The main frame tubes of an outdoor robot end in the open at its front and rear. Their cut carbon ends need closing against dust, grass and splintering.

- Tube: 30 mm outside, 25 mm inside, cut square.
- The closure must cover the whole cut edge and not stand out beyond the tube's outside.
- No sharp outer edge, as people lift the robot near here.
- Room beyond the tube's end: 5 mm.
- It stays in for the robot's life and carries no load but knocks.
- 20 a year.

At 20 a year a plug turned from 6061 bar needs no tooling. Bare aluminium corrodes against carbon in the wet, so the plug is anodised, and the adhesive goes under its head as well as round the spigot.

Its head is 30 mm across, so it covers the carbon edge and ends flush with the tube. It is 3 mm thick, with a 1 mm chamfer on the rim that hands may touch.

The spigot is 24.8 mm across and 8 mm long. That leaves 0.2 mm on the diameter for adhesive, and π × 24.8 × 8 = 620 mm² of bond, ample for a part that only takes knocks. A 0.5 mm chamfer leads it into the tube.

The outer face has two shallow round steps, 20 and 8 mm across, each 1 mm deep.

The model, in build123d:

```python
"""Tube plug."""

from build123d import *

LEAD = 0.5  # lead-in chamfer
GLUE_GAP = 0.2  # on the diameter of a bonded tube joint
TUBE_D = 30
TUBE_ID = 25
PLUG_L = 8
PLUG_T = 3
PLUG_RINGS = (20, 8)
PLUG_STEP = 1


def broken(corners):
    """A turned outline of (diameter, z) or (diameter, z, chamfer) corners, as (radius, z) points."""
    points, out = [Vector(c[0] / 2, c[1]) for c in corners], []
    for k, corner in enumerate(corners):
        if len(corner) > 2:
            out += [points[k] + (other - points[k]).normalized() * corner[2] for other in (points[k - 1], points[(k + 1) % len(points)])]
        else:
            out.append(points[k])
    return [(p.X, p.Y) for p in out]


def half_section(corners, plane=Plane.XZ):
    with BuildSketch(plane) as section:
        with BuildLine():
            Polyline(*broken(corners), close=True)
        make_face()
    return section.sketch


PLUG_OUTLINE = [(0, -PLUG_L), (TUBE_ID - GLUE_GAP, -PLUG_L, LEAD), (TUBE_ID - GLUE_GAP, 0), (TUBE_D, 0), (TUBE_D, PLUG_T, 1), (PLUG_RINGS[0], PLUG_T),
                (PLUG_RINGS[0], PLUG_T - PLUG_STEP), (PLUG_RINGS[1], PLUG_T - PLUG_STEP), (PLUG_RINGS[1], PLUG_T - 2 * PLUG_STEP), (0, PLUG_T - 2 * PLUG_STEP)]

with BuildPart() as plug:
    revolve(half_section(PLUG_OUTLINE), Axis.Z)

result = plug.part
```
